A router's table is divided into zones, each with a plate that holds flat panels by vacuum. Datum: zone centre, on the steel deck.

- Room between the clamping tracks: 440 × 1,420 mm. Their tops stand 30 mm above the deck, and the plate must end level with them.
- The deck has M8 threads at x ±127.5, y ±637.5, and 20 mm vacuum ports at x 0, y ±170 and ±510. The plate is bedded on levelling epoxy, which seals round each port.
- Unused ports are shut by rubber plugs with a 20 mm stem and a 40 mm head, 4.5 mm thick, which must not stand proud.
- Vacuum is 0.8 bar below atmosphere. A panel covering the plate must resist a 1 kN side force at a friction of 0.2.
- Spread load is 6.7 kN a plate.
- The router skims the finished table flat, so no steel may lie near the surface.
- Dust and chips; 144 a year.

The plate has to stay flat, hold air and be safe to cut into. Phenolic laminate does all three, and a router makes outline, grooves and holes from sheet in one clamping. At 439 × 1,419 × 30 mm it leaves 0.5 mm to each track.

Grooves 6 mm wide and 5 mm deep run on an 85 mm grid, five lines by seventeen. They cover about 0.073 m², so even if vacuum acts only there it pulls 0.073 × 80,000 = 5.8 kN, and friction resists 1.16 kN. The grid puts all four ports on crossings. Around each port a 42 mm recess, as deep as the grooves, sinks the plug's head by 0.5 mm.

The screws fall midway between grooves, so their 18 mm counterbores don't open into them. These are 12 mm deep: an M8 cap screw on a 1.6 mm washer ends 2.4 mm below the surface. Skimming must stop short of that, and the plugs set a nearer limit: once 0.5 mm is gone, their heads would stand proud. So after each skim, with the plugs out, the router must cut the four recesses back to 5 mm deep.

The model, in CadQuery:

```python
"""Table plate."""

import cadquery as cq

CLEAR = {3: 3.4, 4: 4.5, 5: 5.5, 6: 6.6, 8: 9, 10: 11, 12: 13.5, 16: 17.5}  # ISO 273 medium
ZONE_W = 470
ZONE_L = 1450
TABLE_T = 30
TRACK_W = 30
GRID, GRID_LINES, GROOVE_W, GROOVE_DEPTH, VACUUM_D, PLUG_D = 85, (5, 17), 6, 5, 20, 40
TABLE_SCREWS = (3 * GRID, 15 * GRID)
TABLE_SEAT = 18
TABLE_SINK_D = 18


def row(count, pitch, middle=0):
    return [middle + (k - (count - 1) / 2) * pitch for k in range(count)]


def corners(w, h, x=0, y=0):
    return [(u, v) for u in row(2, w, x) for v in row(2, h, y)]


PLUG_YS = row(4, 4 * GRID)

# The groove grid: a rounded field with the square lands left standing
grooves = (
    cq.Sketch()
    .rect((GRID_LINES[0] - 1) * GRID + GROOVE_W, (GRID_LINES[1] - 1) * GRID + GROOVE_W)
    .vertices()
    .fillet(GROOVE_W / 2)
    .reset()
    .rarray(GRID, GRID, GRID_LINES[0] - 1, GRID_LINES[1] - 1)
    .rect(GRID - GROOVE_W, GRID - GROOVE_W, mode="s")
    .reset()
)

result = (
    cq.Workplane("XY")
    .box(ZONE_W - TRACK_W - 1, ZONE_L - TRACK_W - 1, TABLE_T, centered=(True, True, False))
    .faces(">Z")
    .workplane(origin=(0, 0, TABLE_T))
    .placeSketch(grooves)
    .cutBlind(-GROOVE_DEPTH)
    .pushPoints([(0, y) for y in PLUG_YS])
    .cboreHole(VACUUM_D, PLUG_D + 2, GROOVE_DEPTH)
    .pushPoints(corners(*TABLE_SCREWS))
    .cboreHole(CLEAR[8], TABLE_SINK_D, TABLE_T - TABLE_SEAT)
)
```
